This part is the adjustable hard stop for one piston of a swivel module, 3,000 a year. It can be set 0.65 mm either way. Use its stop face as datum, with depths measured outward; those of the cover hold at the middle setting.

The piston's end, a ring from 16 to about 24 mm across, lands on the face and rests there with up to 750 N. The aluminium cover has an M18x1 thread from 3.8 to 10.1 mm, with a 25 mm recess in front of it. In the cover's outer face, at 12.1 mm, is a 19 mm seat, 2 mm deep, for an O-ring of 1.5 mm cord. A lock nut 11.5 mm long goes on there and pulls with 7 kN.

Inside runs a setting screw: M12x1 behind, and in front a 9.9 mm nose, 14.5 mm long, with an O-ring that seals 6 bar. The screw passes on up to 1.54 kN from a damper. Both are set from outside with ordinary wrenches.

The face is struck on every second swing, so the sleeve is 42CrMo4, turned, with the stop face induction-hardened and ground. The head, 23 mm across and 3 mm thick, catches the piston's end and fits the cover's recess.

Where the cover's O-ring sits, the thread is interrupted by a plain land 16.6 mm across, from 9.4 to 12.8 mm. In the 19 mm seat that leaves 1.2 mm for the 1.5 mm cord. Nut and damper together pull on this land with 8.54 kN, which on 134 mm² is 64 MPa.

Inside, a smooth 10 mm bore runs 12.5 mm deep for the screw's O-ring. A 20 degree lead-in joins it to the thread's core, because a sharp step would cut the ring. The M12x1 thread follows from 15.5 mm to the end at 30.5 mm. The last 5 mm are a hexagon, 15 mm across flats, beyond the lock nut, so the sleeve can be held while the nut is tightened.

The model, in OpenSCAD:

```openscad
// Stop sleeve. Hard stop of one piston. Origin in the stop face.

$fn = 96;

FINE = 1.0;  // pitch of both threads, M18x1 and M12x1
BREAK = 0.3;  // broken edge, least lead-in
LEAD = 0.5;  // chamfer on the head
RELIEF_W = 1.6;  // thread reliefs
RELIEF_DEPTH = 0.7;
SLEEVE_M = 18;
SLEEVE_HEAD = [23, 3];
HEAD_ROUND = 0.5;  // radius under the head
SLEEVE_THREAD_FROM = SLEEVE_HEAD[1] + HEAD_ROUND + RELIEF_W;
SLEEVE_NECK_FROM = 9.4;  // plain land for the O-ring
SLEEVE_NECK_TO = 12.8;
SLEEVE_HEX_FROM = 25.5;
SLEEVE_L = 30.5;
SMALL_AF = 15;
NOSE_BORE_D = 10;
NOSE_BORE_TO = 12.5;
STROKE_THREAD_FROM = 15.5;
STROKE_M = 12;
NOSE_LEAD_ANGLE = 20;  // ISO 3601-2 lead-in for the setting screw's O-ring, from the thread's core into the bore
NOSE_LEAD_TO = NOSE_BORE_TO + (STROKE_M - FINE - NOSE_BORE_D) / 2 / tan(NOSE_LEAD_ANGLE);
CORNER_D = 16.9;  // size over the hexagon's topped corners, used for its chamfer; the sleeve itself is turned to 16.6 mm there
CROWN = (CORNER_D - SMALL_AF + BREAK) / 2 * tan(30);  // height of the chamfer on the hexagon; it comes to about 34 degrees
eps = 0.01;

// What is milled away round a hexagon.
module around_hexagon(af) {
    difference() {
        circle(r = af);
        circle(r = af / 2 / cos(30), $fn = 6);
    }
}

head = SLEEVE_HEAD[0] / 2;
head_t = SLEEVE_HEAD[1];
thread = SLEEVE_M / 2;
neck = SLEEVE_M / 2 - RELIEF_DEPTH;
bore = NOSE_BORE_D / 2;
core = (STROKE_M - FINE) / 2;

// Half section about z, from [radius, z] corners.
module section() {
    polygon(concat(
        [[bore + BREAK, 0], [head - LEAD, 0], [head, LEAD], [head, head_t]],
        [for (a = [270:-7.5:180])
            [neck + HEAD_ROUND + HEAD_ROUND * cos(a), head_t + HEAD_ROUND + HEAD_ROUND * sin(a)]],
        [
            [neck, SLEEVE_THREAD_FROM], [thread, SLEEVE_THREAD_FROM],
            [thread, SLEEVE_NECK_FROM], [neck, SLEEVE_NECK_FROM],
            [neck, SLEEVE_NECK_TO], [thread, SLEEVE_NECK_TO],
            [thread, SLEEVE_HEX_FROM], [neck, SLEEVE_HEX_FROM + RELIEF_DEPTH],
            [neck, SLEEVE_L - CROWN], [(SMALL_AF - BREAK) / 2, SLEEVE_L],
            [STROKE_M / 2, SLEEVE_L], [STROKE_M / 2, STROKE_THREAD_FROM],
            [core, STROKE_THREAD_FROM], [core, NOSE_LEAD_TO],
            [bore, NOSE_BORE_TO], [bore, BREAK]
        ]
    ));
}

module sleeve() {
    difference() {
        rotate_extrude() section();
        translate([0, 0, SLEEVE_HEX_FROM])
            linear_extrude(height = SLEEVE_L - SLEEVE_HEX_FROM + eps)
                around_hexagon(SMALL_AF);
    }
}

sleeve();
```
